Design the piece that turns a crank's rotation into a straight horizontal stroke of 80 mm. The machine has two such drives, and one design must serve both: 80 pieces a year.

Measure heights from the crank's axis and depths from the mounting face. The crank carries a track roller, 16 mm in diameter, at a radius of 40 mm. The roller occupies depths 1.4 to 12.4 mm, and the crank itself sweeps past at 13 mm.

The piece is screwed to a sliding block with two M4 cap screws 30 mm apart. On one block they are 55 mm above the axis, on the other 35 mm. The second block also has a recess 46.1 mm wide and 5 mm deep to locate it. The base floor is 54.8 mm below the axis.

Design for a sideways roller load of 200 N on the block with the recess and 60 N on the other, at any point of the circle. Jams at the very end of the stroke are left out of this.

The roller moves up and down in the piece while pushing it sideways, so I need an upright slot with hard, parallel flanks. It is milled from 6061-T6 and hard anodised.

The slot is 16.1 mm wide, which gives the roller 0.1 mm of play. Its end centres are 81 mm apart, 0.5 mm more than the roller needs at each end.

The plate is 46 mm wide for the recess and 10 mm thick, which leaves 3 mm to the crank. Screw heads can't stand out there, so they are sunk 4 mm. Both pairs of holes are in every piece.

The worst bending comes with the lower-placed screws and the roller at its lowest, 75 mm away. Even if one leg beside the slot took all of it, 200 N x 75 mm on about 15 x 10 mm, less the screw hole, would give 43 MPa. That is far below what the alloy bears.

The part in CadQuery (millimetres):

```python
"""Yoke. The origin is at the middle of the slot, level with the crank's axis, on the mounting face; heights run along y and depths along z. The upper holes are for the plain block, the lower ones for the block with the recess."""

import cadquery as cq

THROW, CRANK_Z = 40, 76
ROLLER_D = 16
YOKE_T = 10
YOKE_W = 46
YOKE_ENDS = (24, 138)
YOKE_SCREW = 15
STEP_MOTOR = dict(yoke_screws=131)
SHIFT_MOTOR = dict(yoke_screws=111)
CLEAR = {2: 2.4, 3: 3.4, 4: 4.5, 5: 5.5, 6: 6.6, 8: 9}
SIDES = (-1, 1)

MOTORS = [STEP_MOTOR, SHIFT_MOTOR]

screws = [(s * YOKE_SCREW, motor["yoke_screws"] - CRANK_Z) for motor in MOTORS for s in SIDES]
yoke = (
    cq.Workplane("XY")
    .center(0, sum(YOKE_ENDS) / 2 - CRANK_Z)
    .rect(YOKE_W, YOKE_ENDS[1] - YOKE_ENDS[0])
    .extrude(YOKE_T)
    .edges("|Z")
    .fillet(4)
    .faces(">Z")
    .workplane(origin=(0, 0, YOKE_T))
    .slot2D(2 * THROW + 1 + ROLLER_D + 0.1, ROLLER_D + 0.1, 90)
    .cutThruAll()
    .faces(">Z")
    .workplane(origin=(0, 0, YOKE_T))
    .pushPoints(screws)
    .cboreHole(CLEAR[4], 8, 4)
)

result = yoke
```
